This is the upper half of a small gear case, above a parting at z = 34.2 mm from the table; x and y count from the pan axis. A 24.4 mm motor lies on the parting along x, at y = -9, from x = -8.6 to -20.9, under a 5 x 8 x 2 foam pad that must be squeezed. Gears on 2 mm pins, the first two of which end at 42.7 and 46, stand at (0, 0), top 39.8; (14.8, 2.6), top 44.3; and (10.1, -11.6), whose 9.5 mm pinion rises out to 54.5 above a wheel that ends at 43.5. None may climb. Screws come up from the lower half at (-11.5, 7.6), (-4, -18) and (25.2, -9). The shell's 5.2 mm posts end at z = 46.2 over (-1.5, -24), (-1, 15.2) and (-18.3, 8.2). An upright 35 x 28 board, with its back at y = 20, has screw holes at x = ±13.5, z = 48.7, and takes button pushes. Over the pan axis a screw head comes down to 46.7, and the 24.1 mm gear that the last pinion drives comes down to 49. The shell's inside radius is 31.8 at z = 40 and 29.7 at 48. Make 100,000 a year.

This piece keeps the motor and the gears down, carries the board and takes the shell's posts, so it is one ABS moulding with 1.5 mm walls and its top at z = 46.2, half a millimetre under the screw head.

A half-round cradle holds the motor with 0.1 mm all round, and a pocket above squeezes the foam by 0.65 mm, which takes up the can's tolerance. A post over the first gear and a collar round the last pinion end 0.3 mm above their gears and keep them down. Seats hold the tops of the first two pins.

Two sleeves, 7 mm tall, take the shell's posts. They are long so that the drive is guided before its pinion, pin and switch meet their mates. The post at (-1, 15.2) gets a 1 mm collar.

Two blocks on top take the board's screws, and three pads back it below the switch. That face is formed by one slide. Inside corners are rounded, and the screw boss beside the motor is cored to avoid a thick lump. One corner is left square for 6 mm along the wall: that between the ceiling and the back wall, beside the screw that goes up into the post at (-1, 15.2). On a 0.75 mm radius there the screw's 4.9 mm head would land by 0.2 mm, and couldn't sit flat; with the corner square it clears the wall by 0.2 mm.

The part in CadQuery (millimetres):

```python
"""Gear lid."""

from math import acos, cos, degrees, radians, sin, tan
import cadquery as cq

DRAFT = 0.7
ROOT_R = 0.75  # inside corners
SCREW_L = 10
SCREW_PILOT = 2.1
SCREW_CLEAR = 2.9
BOSS_D = 5.2
BUTTON_Z = 40.5
MODULE = 0.5
WORM_WHEEL_TEETH, PINION_TEETH, WHEEL_TEETH = 24, 15, 45
LAST_MODULE, LAST_TEETH, OUTPUT_TEETH, LAST_SHIFT = 0.7, 11, 33, 0.3  # contact ratio 1.47, and 1.2 with all the play taken up
CENTRES, LAST_CENTRES = MODULE * (PINION_TEETH + WHEEL_TEETH) / 2, LAST_MODULE * (LAST_TEETH + OUTPUT_TEETH) / 2
LAST_TIP_D = LAST_MODULE * (LAST_TEETH + 2 + 2 * LAST_SHIFT)
GEAR_ANGLE = 10  # the first gear lies under the spindle, the other two make a triangle with it
GEAR_SPREAD = degrees(acos(LAST_CENTRES / CENTRES / 2))
GEAR_AT = [(0, 0), *[(r * cos(radians(a)), r * sin(radians(a))) for r, a in ((CENTRES, GEAR_ANGLE), (LAST_CENTRES, GEAR_ANGLE - GEAR_SPREAD))]]
GEAR_Z, GEAR_TOP = (32.7, 36.3, 40.5), (39.8, 44.3, 54.5)
WHEEL_FACE = 3
PIN_D = 2
PIN_SEAT = 2.05
PIN_Z = (28.7, 32, 36)
PIN_SHORT = 14
PIN_ROOM = 0.7  # over a pin, which the standard lets be 0.5 too long
WORM_PITCH_D = 6
MOTOR_D = 24.4
MOTOR_L = 12.3
MOTOR_BOSS_D = 6
MOTOR_TAB_AT = 8
MOTOR_X, MOTOR_Y = -8.6, -(WORM_PITCH_D + MODULE * WORM_WHEEL_TEETH) / 2
SPLIT_Z = GEAR_Z[0] + WHEEL_FACE / 2  # the gear case parts on the motor's axis
CRADLE_R = MOTOR_D / 2 + 0.1
FOAM_X = -15.9
FOAM_L = 5
FOAM_W = 8
FOAM_T = 2
FOAM_SQUEEZE = 0.65
FOAM_TOP = SPLIT_Z + MOTOR_D / 2 + FOAM_T - FOAM_SQUEEZE
CASE_WALL = 1.5
CHAMBER_R = 12.4
LID_TOP = 46.2
WELL_X, WELL_Y = (MOTOR_X + CASE_WALL, 7.5), (-13.6, 7.5)  # room of the worm and its wheel
CASE_X, PIN_POST_D = (-21.5, 16), 4.6
TOWER_D = BOSS_D + 0.5  # room for a screw's head and its driver
LID_SCREWS = [(-11.5, 7.6), (-4, -18), (25.2, -9)]
DRIVE_SCREWS = [(-1.5, -24), (-1, 15.2), (-18.3, 8.2)]
SLEEVE_D, SLEEVE_H = 8, 7  # two sleeves find the shell's posts before the teeth, the pin and the button meet
BOARD_H = 28
BOARD_T = 1
BOARD_Y = 20
BOARD_Z = 43.5
CASE_BACK = BOARD_Y - CASE_WALL - 0.5  # inside of the wall that carries the board
BOARD_SCREW_X = 13.5
BOARD_SCREW_Z = 48.7
BOARD_SCREW_D = 2.2
BOARD_SCREW_L = 8
BOARD_PILOT_END = BOARD_Y + BOARD_T - BOARD_SCREW_L - 0.7
SOCKET_X = 11


def Post(at, d, tip, root, draft=DRAFT):
    """A round post or cored hole, d across at height tip, that widens by its draft toward height root."""
    length = abs(root - tip)
    wide = d / 2 + length * tan(radians(draft))
    low_r, high_r = (wide, d / 2) if tip > root else (d / 2, wide)
    return cq.Workplane(obj=cq.Solid.makeCone(low_r, high_r, length, cq.Vector(at[0], at[1], min(tip, root))))


def Pin(at, d, start, end):
    """A plain cylinder between two heights."""
    return cq.Workplane(obj=cq.Solid.makeCylinder(d / 2, abs(end - start), cq.Vector(at[0], at[1], min(start, end))))


def LeadIn(at, d, mouth, way, size=0.3):
    """The chamfer at the mouth of a hole of diameter d; way says where the hole goes."""
    return Post(at, d - 0.2, mouth + way * (size + 0.1), mouth, 45)


def Drafted(x, y, radius, root, tip, grow=0):
    """A wall or pocket with a rounded box's outline at height root, that narrows by its draft toward height tip."""
    outline = cq.Sketch().rect(x[1] - x[0] + 2 * grow, y[1] - y[0] + 2 * grow)
    if radius:
        outline = outline.vertices().fillet(radius + grow)
    plane = cq.Plane((sum(x) / 2, sum(y) / 2, root), (1, 0, 0), (0, 0, tip - root))
    return cq.Workplane(plane).placeSketch(outline).extrude(abs(tip - root), taper=DRAFT)


def facing_front(post, x, z):
    """The post turned to point out through the button's side of the shell, at height z."""
    return post.rotate((0, 0, 0), (1, 0, 0), -90).translate((x, 0, z))


def motor_plane(offset):
    """A workplane across the motor's axis."""
    return cq.Workplane("YZ", origin=(MOTOR_X + offset, MOTOR_Y, SPLIT_Z))


def chamber(grow, tip, corner=0):
    """The gear case's room from the parting to height tip, where it may be rounded; grown by the wall, its outside."""
    room = Drafted((WELL_X[0], CASE_X[1]), (WELL_Y[0], CASE_BACK), 1.5, SPLIT_Z, tip, grow)
    room = room.union(Drafted((CASE_X[0], 0), (MOTOR_Y + MOTOR_D / 2 + CASE_WALL + 0.2, CASE_BACK), 3, SPLIT_Z, tip, grow))
    for place in GEAR_AT[1:]:
        room = room.union(Post(place, 2 * (CHAMBER_R + grow), tip, SPLIT_Z))
    if corner:
        room = room.faces(">Z").edges().fillet(corner)
    return room


def barrel(grow):
    """The motor's cradle above the parting; grown by the wall, its outside."""
    r = CRADLE_R + grow
    x = MOTOR_X - MOTOR_L - 0.2 - grow, MOTOR_X + 0.15 + grow
    y = MOTOR_Y - r - 3, MOTOR_Y + r + 3
    cradle = motor_plane(-MOTOR_L - 3).circle(r).extrude(MOTOR_L + 6)
    return cradle.intersect(Drafted(x, y, 1, SPLIT_Z, SPLIT_Z + r + 1))


def foam_pocket(grow):
    """The seat of the motor's pad in the lid; grown by the wall, its outside."""
    x, y = FOAM_L / 2 + 0.2, FOAM_W / 2 + 0.2
    return Drafted((FOAM_X - x, FOAM_X + x), (MOTOR_Y - y, MOTOR_Y + y), 0.5, FOAM_TOP - 3, FOAM_TOP + grow, grow)


def corner_room():
    """It cores the lid between the worm's room and the screw boss beside it."""
    room = Drafted((WELL_X[0], 0), (LID_SCREWS[1][1] + BOSS_D / 2, MOTOR_Y), 1.5, SPLIT_Z, LID_TOP - CASE_WALL)
    return room.faces(">Z").edges().fillet(ROOT_R)


def motor_notches():
    """Room for the motor's two bearings and its terminals."""
    return (
        motor_plane(-MOTOR_L - 3)
        .circle((MOTOR_BOSS_D + 0.1) / 2)
        .extrude(MOTOR_L + 3 + CASE_WALL + 0.5)
        .pushPoints([(-MOTOR_TAB_AT, 0), (MOTOR_TAB_AT, 0)])
        .rect(2.6, 3.6)
        .extrude(3)
    )


under, tower = LID_TOP - CASE_WALL, DRIVE_SCREWS[0]
sleeves = list(zip(DRIVE_SCREWS, (SLEEVE_H, 1, SLEEVE_H)))
corner_boss = (WELL_X[0] - 1, 0), (LID_SCREWS[1][1] - BOSS_D / 2, WELL_Y[0]), ROOT_R  # joined fully to the cradle, the chamber and the tower
plan = chamber(CASE_WALL, LID_TOP + 1).union(Drafted(*corner_boss, SPLIT_Z, LID_TOP + 1))

# at the sleeves' roots, as far as the lid's top reaches
floor = Pin((0, 0), 4 * BOARD_Y, LID_TOP - 0.5, LID_TOP)
coves = floor
for place, height in sleeves[::2]:
    coves = coves.union(Post(place, SLEEVE_D, LID_TOP + height, LID_TOP))
coves = coves.edges(cq.selectors.RadiusNthSelector(1)).fillet(ROOT_R)  # the sleeves' tips are the smallest circles, their roots the next
coves = coves.intersect(plan).cut(floor)

lid = (
    chamber(CASE_WALL, LID_TOP)
    .union(barrel(CASE_WALL))
    .union(foam_pocket(CASE_WALL))
    .union(Post(tower, TOWER_D + 2.6, LID_TOP, SPLIT_Z))
    .union(Drafted(*corner_boss, SPLIT_Z, LID_TOP))
    .union(Post(LID_SCREWS[2], BOSS_D, SPLIT_Z + SCREW_L + 0.4, SPLIT_Z))
    .cut(chamber(0, under, ROOT_R))
)
x, y = DRIVE_SCREWS[1]
lid = (
    lid.cut(Drafted((x - 3.1, x + 3.1), (y, CASE_BACK), 0, SPLIT_Z, under))  # squares the ceiling's corner, so that this screw's head sits flat
    .cut(corner_room())
    .cut(barrel(0))
    .cut(foam_pocket(0))
    .cut(motor_notches())
)
x, y = LID_SCREWS[0]
lid = lid.union(Drafted((x - BOSS_D / 2, x + BOSS_D / 2), (y - 3.6, y + BOSS_D / 2), 0.8, under, SPLIT_Z))
lid = lid.cut(Post(tower, TOWER_D, under, SPLIT_Z))
for place, end in zip(LID_SCREWS, (under - 0.5, under - 0.5, SPLIT_Z + SCREW_L - 0.8)):
    lid = lid.cut(Post(place, SCREW_PILOT - 0.1, end, SPLIT_Z, draft=0.5))
    lid = lid.cut(LeadIn(place, SCREW_PILOT + 0.1, SPLIT_Z, 1))
lid = lid.union(Post((0, 0), 4.4, GEAR_TOP[0] + 0.3, under))  # keeps the first gear down

# the last pinion stands out through a collar, which keeps its wheel down
lid = lid.union(Pin(GEAR_AT[2], LAST_TIP_D + 3.5, GEAR_Z[2] + WHEEL_FACE + 0.3, under))
lid = lid.cut(Pin(GEAR_AT[2], LAST_TIP_D + 1.2, SPLIT_Z, LID_TOP))
lid = lid.union(Post(GEAR_AT[1], PIN_POST_D, PIN_Z[1] + PIN_SHORT + PIN_ROOM + CASE_WALL, LID_TOP))
for place, seat, mouth in zip(GEAR_AT, PIN_Z, (GEAR_TOP[0] + 0.3, under)):
    lid = lid.cut(Pin(place, PIN_SEAT, SPLIT_Z, seat + PIN_SHORT + PIN_ROOM))
    lid = lid.cut(LeadIn(place, PIN_D, mouth, 1, 0.4))

for x in (-BOARD_SCREW_X, BOARD_SCREW_X):  # blocks for the board's screws
    lid = lid.union(Drafted((x - 2.2, x + 2.2), (BOARD_PILOT_END - 2, BOARD_Y + 1), 0.6, LID_TOP, BOARD_SCREW_Z + 2.2))
    lid = lid.cut(
        cq.Workplane("XY", origin=(x, BOARD_Y + 1, LID_TOP)).box(6, 2, BOARD_Z + BOARD_H - LID_TOP, centered=(True, True, False))
    )
for x in (-BOARD_SCREW_X, BOARD_SCREW_X):  # a pilot hole in each
    pilot = Post((0, 0), 0.78 * BOARD_SCREW_D, BOARD_PILOT_END, BOARD_Y, draft=0.5)
    lid = lid.cut(facing_front(pilot, x, BOARD_SCREW_Z))

lid = lid.union(coves)
for place, height in sleeves:  # sleeves and a collar take the shell's posts
    lid = (
        lid.union(Post(place, SLEEVE_D, LID_TOP + height, LID_TOP))
        .cut(Post(place, BOSS_D + 0.2, LID_TOP, LID_TOP + height, draft=2))
        .cut(LeadIn(place, BOSS_D + 0.2 + 2 * height * tan(radians(2)), LID_TOP + height, -1, 0.5))
        .cut(Pin(place, SCREW_CLEAR, under, LID_TOP))
    )
for x in (-SOCKET_X, 0, SOCKET_X):  # pads back the board 3 mm below the button's middle
    lid = lid.union(facing_front(Post((0, 0), 3, BOARD_Y, CASE_BACK + 1, draft=10), x, BUTTON_Z - 3))

result = lid
```
